- First gear of a boat autopilot's planetary gearbox; it sits on the motor's shaft.
- Datum: the motor's face. The shaft is 3.175 mm across, smooth, and ends at 11 mm in a chamfer of 0.2 mm.
- It drives three acetal planets: 21 teeth, module 0.5, 20°, profile shift −0.15, on a radius of 9 mm, from 6.2 to 11.2 mm.
- A washer with a 9.2 mm hole lies from 5.8 to 6.1 mm, and the gear must pass through it.
- A turning carrier begins at 11.3 mm.
- Peak torque 0.061 N m, free speed 8,400 rpm, both ways.
- The planets are in place when motor and gear are pushed in.
- Greased, sealed. 5,000 a year.

With planets of 21 teeth on a 9 mm radius, the centre distance leaves 15 teeth for the pinion. That few would be undercut at 20°, so I shift the profile by +0.15, which also matches the planets' −0.15. The tips then lie on 8.65 mm and pass the washer's 9.2 mm hole.

The load is small: 61 N mm at a pitch radius of 3.75 mm, shared by three planets, is 5.4 N a tooth. Brass is strong enough, cuts fast and runs well on acetal. The blank is turned and reamed in one holding, then hobbed on its bore, so teeth and bore are true at 8,400 rpm.

The bore is 3.15 mm, a press fit of 0.025 on the shaft, with 1.6 mm of metal under the teeth. No flat or screw is needed. The shaft's chamfer leads it in, as the bore's own lies at the far end. At 5 mm long and flush with the shaft's end, it stays 0.3 mm off the carrier. The teeth's leading ends are chamfered by 0.4 mm, so they slide into mesh.

The part in CadQuery (millimetres):

```python
"""Motor pinion. Its z = 0 is the end toward the motor, 6 mm from the motor's face; z runs toward the shaft's end."""

from math import acos, cos, degrees, pi, radians, sin, tan
import cadquery as cq

LEAD_IN = 0.4
MODULE, PRESSURE_ANGLE, SHIFT, BACKLASH = 0.5, 20, 0.15, 0.04
TOOTH_LEAD, PUNCH_LAND = 0.4, 0.15  # the chamfer ends in a flat 0.15 wide, a shape shared with the gearbox's sintered gears; hobbing doesn't need it
SUN_TEETH = 15
FACE_W = 5
PINION_BORE, PINION_L = 3.15, FACE_W  # pressed flush with the shaft's end


def polar(r, angle):
    return r * cos(radians(angle)), r * sin(radians(angle))


def gear_outline(teeth, shift, thinner=BACKLASH):
    """Involute teeth, the first one on +x."""
    pitch_r, pressure = MODULE * teeth / 2, radians(PRESSURE_ANGLE)
    base_r = pitch_r * cos(pressure)
    root_r, tip_r = pitch_r + MODULE * (shift - 1.25), pitch_r + MODULE * (shift + 1)
    thick = MODULE * (pi / 2 + 2 * shift * tan(pressure)) - thinner
    foot_r = max(base_r, root_r)
    radii = (foot_r, foot_r + 0.4 * (tip_r - foot_r), tip_r)
    foot, middle, tip = [degrees(thick / (2 * pitch_r) + tan(pressure) - pressure - tan(acos(base_r / r)) + acos(base_r / r)) for r in radii]
    step = 360 / teeth
    outline = cq.Workplane("XY").moveTo(*polar(root_r, -foot))
    for at in (k * step for k in range(teeth)):
        if root_r < foot_r:
            outline = outline.lineTo(*polar(foot_r, at - foot))
        outline = (
            outline.threePointArc(polar(radii[1], at - middle), polar(tip_r, at - tip))
            .threePointArc(polar(tip_r, at), polar(tip_r, at + tip))
            .threePointArc(polar(radii[1], at + middle), polar(foot_r, at + foot))
        )
        if root_r < foot_r:
            outline = outline.lineTo(*polar(root_r, at + foot))
        outline = outline.threePointArc(polar(root_r, at + step / 2), polar(root_r, at + step - foot))
    return outline.close()


def gear(teeth, shift, width):
    """A gear on z = 0, with the far ends of its teeth chamfered to slide into mesh."""
    land_r = MODULE * (teeth / 2 + shift + 1) - PUNCH_LAND
    lead = (
        cq.Workplane("XZ")
        .polyline([(land_r - TOOTH_LEAD, width), (land_r + 1, width), (land_r + 1, width - TOOTH_LEAD), (land_r, width - TOOTH_LEAD)])
        .close()
        .revolve(360, (0, 0, 0), (0, 1, 0))
    )
    return gear_outline(teeth, shift).extrude(width).cut(lead)


pinion = (
    gear(SUN_TEETH, SHIFT, PINION_L)
    .cut(cq.Workplane("XY").circle(PINION_BORE / 2).extrude(PINION_L))
    .faces(">Z")
    .edges(cq.selectors.NearestToPointSelector((0, 0, PINION_L)))
    .chamfer(LEAD_IN / 2)
)

result = pinion
```
